Main frame of a 1.1 kg gas-jet car; one needed. Datum: rear axle centre, x forward, y left, z up, in mm.
- Rear axle, 8 diameter: two 22 x 7 bearings, outer faces at y -39 and 49.
- Three valves on y axes at x -45.3, 45.3 and 115, z 0. Each has a 15 x 15 block centred at y -36, underside z -10, a 14 barrel to y -15 and a 17 boss to y -58. Loading twists each by 1 N m.
- Cartridges, 25.2 diameter, enter from the left; bases at y 77.
- Idler bush, M3: x 80.15, y -58.8, z 28.9.
- Nozzle foot, 24 x 14.5, tilted 3°, front up: front edge x -4.7, z 18.3; two M3 inserts at y ±4, 9 behind that edge.
- Front carrier: soles at z -17, y ±20; at x 152 a 4.2 hole on the right and a slot, 4.2 wide and 5.2 long along y, on the left; M3 inserts at x 162.
- 4 mm lock pin along y at x/z -66.6/-5.7, 37.3/-13.9, 106/-15.6.

Maximum length 250.

Most of these interfaces sit on one side or stand up from a plane, so I print the frame in PLA on a flat underside at z -25. It comes out 242 long.

An 8 thick open frame carries the left side. A 12 wide rail on the right carries the valves. Each block drops into a 15.2 pocket, whose walls take the loading torque: 1000 / 15 = 67 N. A ledge under each barrel has a tunnel for a cable tie, which holds the valve down.

Rings of 27 bore guard the cartridges near their bases. They are set 0.7 high, so the cartridge runs close to the bottom and has its room above.

The bearing seats are bored to 21.92 after printing, for a light press against shoulders. The axle tunnel is pointed at the top, so it prints without support. An A-frame braces the idler's post, which stands 21 out from the rail and needs support in the print. Two 4 mm pegs locate the front carrier before its screws go in, and three 4.3 holes guide the lock pin.

CAD program (build123d, mm):

```python
"""Chassis."""

from math import cos, radians, sin, sqrt, tan
from build123d import *

BEARING_D = 22
BEARING_W = 7
BEARING_SEAT_D = BEARING_D - 0.08  # a press in PLA; a shoulder inside and the parts on the axle outside trap the bearing as well
INSERT_D = 4
INSERT_HOLE_L = 5
M3_CLEAR = 3.4
M3_HEAD_CLEAR = 6.2
SCREW_GRIP = 6
LEAD_IN = 0.4
MODULE = 3
GEAR_TEETH, PINION_TEETH, PINION_SHIFT = 20, 10, 0.1
GEAR_W = 12
MESH = MODULE * ((GEAR_TEETH + PINION_TEETH) / 2 + PINION_SHIFT)
VALVE_X = (-MESH, MESH, 115)
IDLER_X = (VALVE_X[1] + VALVE_X[2]) / 2
IDLER_Z = sqrt(MESH**2 - (IDLER_X - VALVE_X[1]) ** 2)
IDLER_Y = -71
LOCK_PLACES = ((22, 195), (16, 240), (18, 240))
LOCK_HOLE_D = 4.3
LOCK_LUG_R = 5
BUSH_L = GEAR_W + 0.4
BASE_Z, DECK_Z, RAIL_Z = -25, -17, -2  # underside, top of the flat frame, top of the valve rail
SIDE_Y = (-38, -26)  # the valve rail
FRONT_RAIL_Y, REAR_RAIL_Y = (15, 27), (35, 49)
CROSS_X = ((84, 96), (133, 146))
FRAME_FILLET, POST_BLEND, KNEE_BLEND = 6, 6, 4
SADDLE_W, SADDLE_TOP, SADDLE_CORNER, SADDLE_PLAY = 31, 5, 5, 0.2
STEP_Y, STEP_TOP = -46, -7  # a step outside the rail closes each valve's pocket and guides the lock pin
LEDGE_W, LEDGE_L, TIE_Y, TIE_SLOT_Z = 10, 8, -22, -12  # the valve is tied down to a ledge
POST_D, POST_BOSS_D, COLUMN_W, LEG_W, LEG_SPREAD, LEG_LEAN = 11, 19, 14, 6, 27, 34
HOUSING_D = 28
REAR_HOUSING_Y = (-39, 49)
HOUSING_BORE, RELIEF_D, RELIEF_L = 11, 18, 1
PLINTH_W, PLINTH_Y, ARCH_Z = 24, 8, 1
PRONG_Y, PRONG_W, PRONG_END = 20, 10, 170  # the front carrier is screwed to two prongs, as the whole frame is longer than the printer's bed
PEG_X, DOWEL_D, DOWEL_L, CARRIER_SCREW_X = 152, 4, 3, 162
CRADLE_W, CRADLE_Y, CRADLE_TOP, CRADLE_CORNER, CRADLE_FILLET = 37, (57.5, 64), 17, 13, 9
CRADLE_BORE, CRADLE_BORE_Z = 27, 0.7  # cartridges slide in through the rings; for the rear two, the left rear wheel comes off by its one screw
CRADLE_WINDOW, CRADLE_WINDOW_Y = (19, 11), 52
CRADLE_SLOT_X, CRADLE_SLOT_W, CRADLE_SLOTS = 11, 2.5, ((23, 4), (41, 7))
PEDESTAL = ((-13, ARCH_Z + 1), (-19, 9))  # the knee under the nozzle
LAYER_STEP = 0.06  # the crests of the printed layers stand this proud of the sloping seat
NOZZLE_AT, NOZZLE_PITCH = (-5.7, 0, 36.6), 3
FOOT_W = 24
FOOT_L = 14.5
FOOT_DROP = 18.3
FOOT_SCREW_Y, FOOT_SCREW_AT = 4, 9  # two screws from below
OUTLET_Y = -36
BLOCK_W, BLOCK_L, BLOCK_X = 15, 15, (-10, 9)
BARREL_D = 14
BEARING_BOSS_D = 17
TIE_W = 3.6
TIE_T = 1.1
LOW = (Align.CENTER, Align.CENTER, Align.MIN)
HIGH = (Align.CENTER, Align.CENTER, Align.MAX)
AHEAD = Vector(cos(radians(NOZZLE_PITCH)), 0, sin(radians(NOZZLE_PITCH)))
NOZZLE = Plane(NOZZLE_AT, x_dir=(0, -1, 0), z_dir=-AHEAD)


def polar(r, angle):
    return r * cos(radians(angle)), r * sin(radians(angle))


def side_plane(y):
    """The car's side view at y; a negative extrusion runs to the left."""
    return Plane.XZ.offset(-y)


def deck_plan():
    """The flat frame: far rails, cross members and the arms of the three cradles."""

    def strip(x0, x1, y0, y1):
        return Pos((x0 + x1) / 2, (y0 + y1) / 2) * Rectangle(x1 - x0, y1 - y0, mode=Mode.PRIVATE)

    half = CRADLE_W / 2
    with BuildSketch(Plane.XY.offset(BASE_Z)) as plan:
        add(strip(VALVE_X[1], CROSS_X[1][1], *FRONT_RAIL_Y))
        add(strip(VALVE_X[0], VALVE_X[1], *REAR_RAIL_Y))
        for x0, x1 in CROSS_X:
            add(strip(x0, x1, SIDE_Y[0], FRONT_RAIL_Y[1]))
        for y in (-PRONG_Y, PRONG_Y):
            add(strip(CROSS_X[1][0], PRONG_END, y - PRONG_W / 2, y + PRONG_W / 2))
        for x, y in zip(VALVE_X, (REAR_RAIL_Y[0], FRONT_RAIL_Y[0], FRONT_RAIL_Y[0])):
            add(strip(x - half, x + half, y, CRADLE_Y[1]))
        corners = ((CROSS_X[1][0], FRONT_RAIL_Y[0]), (VALVE_X[2] + half, FRONT_RAIL_Y[1]), (VALVE_X[1] - half, FRONT_RAIL_Y[0]), (VALVE_X[0] - half, REAR_RAIL_Y[0]))
        fillet([plan.vertices().sort_by_distance((*corner, 0))[0] for corner in corners], FRAME_FILLET)
    return plan.sketch


def side_outline():
    """The valve rail with its three saddles and the A-frame that carries the idler."""
    half = SADDLE_W / 2
    with BuildSketch(side_plane(SIDE_Y[0])) as side:
        with Locations(((VALVE_X[0] + VALVE_X[2]) / 2, BASE_Z)):
            Rectangle(VALVE_X[2] - VALVE_X[0], RAIL_Z - BASE_Z, align=(Align.CENTER, Align.MIN))
        with Locations(*[(x, BASE_Z) for x in VALVE_X]):
            Rectangle(SADDLE_W, SADDLE_TOP - BASE_Z, align=(Align.CENTER, Align.MIN))
        fillet(side.vertices().group_by(Axis.Y)[-1], SADDLE_CORNER)
        with Locations((VALVE_X[2] + half, BASE_Z)):
            Rectangle(CROSS_X[1][1] - VALVE_X[2] - half, DECK_Z - BASE_Z, align=Align.MIN)
        lean = tan(radians(LEG_LEAN))
        with BuildSketch(mode=Mode.PRIVATE) as window:
            inside = LEG_SPREAD - LEG_W / cos(radians(LEG_LEAN))
            Polygon((COLUMN_W / 2, RAIL_Z), (inside, RAIL_Z), (COLUMN_W / 2, RAIL_Z + (inside - COLUMN_W / 2) / lean), align=None)
            fillet(window.vertices(), 1)
            mirror(about=Plane.YZ)
        with Locations((IDLER_X, 0)):
            shoulder = LEG_SPREAD - (IDLER_Z - RAIL_Z) * lean
            Polygon((-LEG_SPREAD, RAIL_Z), (LEG_SPREAD, RAIL_Z), (shoulder, IDLER_Z), (-shoulder, IDLER_Z), align=None)
            add(window.sketch, mode=Mode.SUBTRACT)
        with Locations((IDLER_X, IDLER_Z)):
            Circle(POST_BOSS_D / 2)
        slot = BARREL_D + SADDLE_PLAY
        with Locations(*[(x, slot / 2) for x in VALVE_X]):
            SlotCenterToCenter(slot, slot, rotation=90, mode=Mode.SUBTRACT)
        fillet(side.vertices().filter_by(lambda v: abs(abs(Vector(v.X - IDLER_X, v.Y - IDLER_Z)) - POST_BOSS_D / 2) < 0.01 and v.Y < IDLER_Z - 1), POST_BLEND)
    return side.sketch


def lock_holes():
    """x, z of the lock pin's guide under each valve."""
    return [(x + polar(*place)[0], polar(*place)[1]) for x, place in zip(VALVE_X, LOCK_PLACES)]


def cradle():
    """The ring that guards a cartridge's base, on its swept foot."""
    with BuildPart(mode=Mode.PRIVATE) as ring:
        with BuildSketch(side_plane(CRADLE_Y[0])) as plate:
            with Locations((0, DECK_Z)):
                Rectangle(CRADLE_W, CRADLE_TOP - DECK_Z, align=(Align.CENTER, Align.MIN))
            fillet(plate.vertices().group_by(Axis.Y)[-1], CRADLE_CORNER)
        extrude(amount=CRADLE_Y[0] - CRADLE_Y[1])
        with BuildSketch(Plane.YZ):
            with Locations((CRADLE_Y[0], DECK_Z)):
                Rectangle(CRADLE_FILLET, CRADLE_FILLET, align=(Align.MAX, Align.MIN))
            with Locations((CRADLE_Y[0] - CRADLE_FILLET, DECK_Z + CRADLE_FILLET)):
                Circle(CRADLE_FILLET, mode=Mode.SUBTRACT)
        extrude(amount=CRADLE_W / 2, both=True)
        with BuildSketch(side_plane(CRADLE_Y[1])):
            with Locations((0, CRADLE_BORE_Z)):
                Circle(CRADLE_BORE / 2)
        extrude(amount=CRADLE_W, mode=Mode.SUBTRACT)
    return ring.part


def axle_way(x, ends):
    """The way for an axle, pointed at the top so that it prints without support, with a 608 bearing seat at each end."""
    with BuildPart(mode=Mode.PRIVATE) as room:
        with BuildSketch(side_plane(ends[0])):
            with Locations((x, 0)):
                Circle(HOUSING_BORE / 2)
                Rectangle(HOUSING_BORE / 2, HOUSING_BORE / 2, rotation=45, align=Align.MIN)
        extrude(amount=ends[0] - ends[1])
        for y, way in zip(ends, (1, -1)):
            with Locations(Plane((x, y, 0), z_dir=(0, way, 0))):
                Cylinder(BEARING_SEAT_D / 2, BEARING_W, align=LOW)
                Cylinder(RELIEF_D / 2, BEARING_W + RELIEF_L, align=LOW)
                Cone(BEARING_SEAT_D / 2 + LEAD_IN, BEARING_SEAT_D / 2, LEAD_IN, align=LOW)
    return room.part


def carrier_screw_planes():
    """The front carrier's soles at each of its screws, looking down."""
    return [Plane((CARRIER_SCREW_X, way * PRONG_Y, DECK_Z), x_dir=(1, 0, 0), z_dir=(0, 0, -1)) for way in (-1, 1)]


def foot_screw_planes():
    """The nozzle's foot at each of its screws, looking down."""
    return [Plane(NOZZLE.from_local_coords((way * FOOT_SCREW_Y, -FOOT_DROP, FOOT_SCREW_AT)), x_dir=AHEAD, z_dir=-NOZZLE.y_dir) for way in (-1, 1)]


POST_END = IDLER_Y + BUSH_L - (BUSH_L - GEAR_W) / 2

r = HOUSING_D / 2
with BuildPart() as chassis:
    extrude(deck_plan(), DECK_Z - BASE_Z)
    extrude(side_outline(), SIDE_Y[0] - SIDE_Y[1])
    for x in VALVE_X:
        add(Pos(x) * cradle())
    with BuildSketch(Plane.XY.offset(BASE_Z)):
        with Locations(*[(x, CRADLE_WINDOW_Y) for x in VALVE_X]):
            SlotOverall(*CRADLE_WINDOW)
        for y, length in CRADLE_SLOTS:
            with Locations(*[(x + way * CRADLE_SLOT_X, y) for x in VALVE_X for way in (-1, 1) if x > 0 or y > REAR_RAIL_Y[0]]):
                SlotOverall(length, CRADLE_SLOT_W, rotation=90)
    extrude(amount=-BASE_Z, mode=Mode.SUBTRACT)

    # Each valve's block sits in a pocket, which takes the torque of piercing
    with Locations(*[(x, (STEP_Y + SIDE_Y[0]) / 2, BASE_Z) for x in VALVE_X]):
        Box(SADDLE_W, SIDE_Y[0] - STEP_Y, STEP_TOP - BASE_Z, align=LOW)
    with Locations(*[(x, OUTLET_Y, BLOCK_X[0]) for x in VALVE_X]):
        Box(BLOCK_W + SADDLE_PLAY, BLOCK_L + SADDLE_PLAY, SADDLE_TOP - BLOCK_X[0], align=LOW, mode=Mode.SUBTRACT)
    with Locations(*[Plane((x, STEP_Y, 0), z_dir=(0, 1, 0)) for x in VALVE_X]):
        Cylinder(BEARING_BOSS_D / 2 + SADDLE_PLAY, OUTLET_Y - BLOCK_L / 2 - STEP_Y, align=LOW, mode=Mode.SUBTRACT)

    # The lock pin's guides; the rear one stands in a lug, from which the pin is drawn straight out past the cradle
    lug_x, lug_z = lock_holes()[0]
    with BuildSketch(side_plane(STEP_Y)) as lug:
        with Locations((lug_x - LOCK_LUG_R, BASE_Z)):
            Rectangle(VALVE_X[0] - SADDLE_W / 2 - lug_x + LOCK_LUG_R, lug_z + LOCK_LUG_R - BASE_Z, align=Align.MIN)
        fillet(lug.vertices().group_by(Axis.Y)[-1].sort_by(Axis.X)[0], LOCK_LUG_R)
    extrude(amount=STEP_Y - SIDE_Y[1])
    with BuildSketch(side_plane(STEP_Y)):
        with Locations(*lock_holes()):
            Circle(LOCK_HOLE_D / 2)
    extrude(amount=STEP_Y - SIDE_Y[1], mode=Mode.SUBTRACT)

    # Ledges under the valves' ports, each with a tunnel for its tie
    with Locations(*[(x, SIDE_Y[1] + LEDGE_L / 2, BASE_Z) for x in VALVE_X]):
        Box(LEDGE_W, LEDGE_L, -BASE_Z - BARREL_D / 2 - 0.1, align=LOW)
    with Locations(*[(x, TIE_Y, TIE_SLOT_Z) for x in VALVE_X]):
        Box(LEDGE_W, TIE_W + 0.8, TIE_T + 0.9, align=HIGH, mode=Mode.SUBTRACT)

    # Idler post
    with BuildSketch(side_plane(SIDE_Y[0])):
        with Locations((IDLER_X, IDLER_Z)):
            Circle(POST_D / 2)
    extrude(amount=SIDE_Y[0] - POST_END)
    with Locations(side_plane(POST_END)):
        with Locations((IDLER_X, IDLER_Z)):
            CounterBoreHole(M3_CLEAR / 2, INSERT_D / 2, INSERT_HOLE_L, 2 * INSERT_HOLE_L)

    # Rear axle housing: an arch from the valve rail over to the plinth
    with BuildSketch(side_plane(REAR_HOUSING_Y[0])):
        Circle(r)
    extrude(amount=REAR_HOUSING_Y[0] - REAR_HOUSING_Y[1])
    with Locations((0, (PLINTH_Y + REAR_HOUSING_Y[1]) / 2, BASE_Z)):
        Box(PLINTH_W, REAR_HOUSING_Y[1] - PLINTH_Y, -BASE_Z, align=LOW)
    with Locations((0, (SIDE_Y[1] + PLINTH_Y) / 2, ARCH_Z)):
        Box(HOUSING_D + 2, PLINTH_Y - SIDE_Y[1], HOUSING_D, align=HIGH, mode=Mode.SUBTRACT)

    # Nozzle pedestal
    seat = [NOZZLE.from_local_coords((0, -FOOT_DROP - LAYER_STEP, z)) for z in (FOOT_L, 0)]
    with BuildSketch(side_plane(0)) as knee:
        with BuildLine():
            Polyline((0, r - 1), (0, PEDESTAL[0][1]), *PEDESTAL, *[(p.X, p.Z) for p in seat], close=True)
        make_face()
        fillet(knee.vertices().sort_by_distance((*PEDESTAL[1], 0))[0], KNEE_BLEND)
    extrude(amount=FOOT_W / 2, both=True)
    for plane in foot_screw_planes():
        with Locations(plane.offset(HOUSING_D)):
            CounterBoreHole(M3_CLEAR / 2, M3_HEAD_CLEAR / 2, HOUSING_D - SCREW_GRIP + LAYER_STEP, HOUSING_D + 1)

    add(axle_way(0, REAR_HOUSING_Y), mode=Mode.SUBTRACT)

    # Pegs and screw holes for the front carrier
    with Locations(*[(PEG_X, way * PRONG_Y, DECK_Z) for way in (-1, 1)]):
        Cylinder(DOWEL_D / 2, DOWEL_L, align=LOW)
    chamfer(chassis.edges().filter_by(lambda e: e.geom_type == GeomType.CIRCLE and abs(e.arc_center.Z - DECK_Z - DOWEL_L) < 0.01 and abs(e.arc_center.X - PEG_X) < 0.01), LEAD_IN)
    for plane in carrier_screw_planes():
        with Locations(plane.offset(DECK_Z - BASE_Z)):
            CounterBoreHole(M3_CLEAR / 2, M3_HEAD_CLEAR / 2, DECK_Z - BASE_Z - SCREW_GRIP, DECK_Z - BASE_Z)

result = chassis.part
```
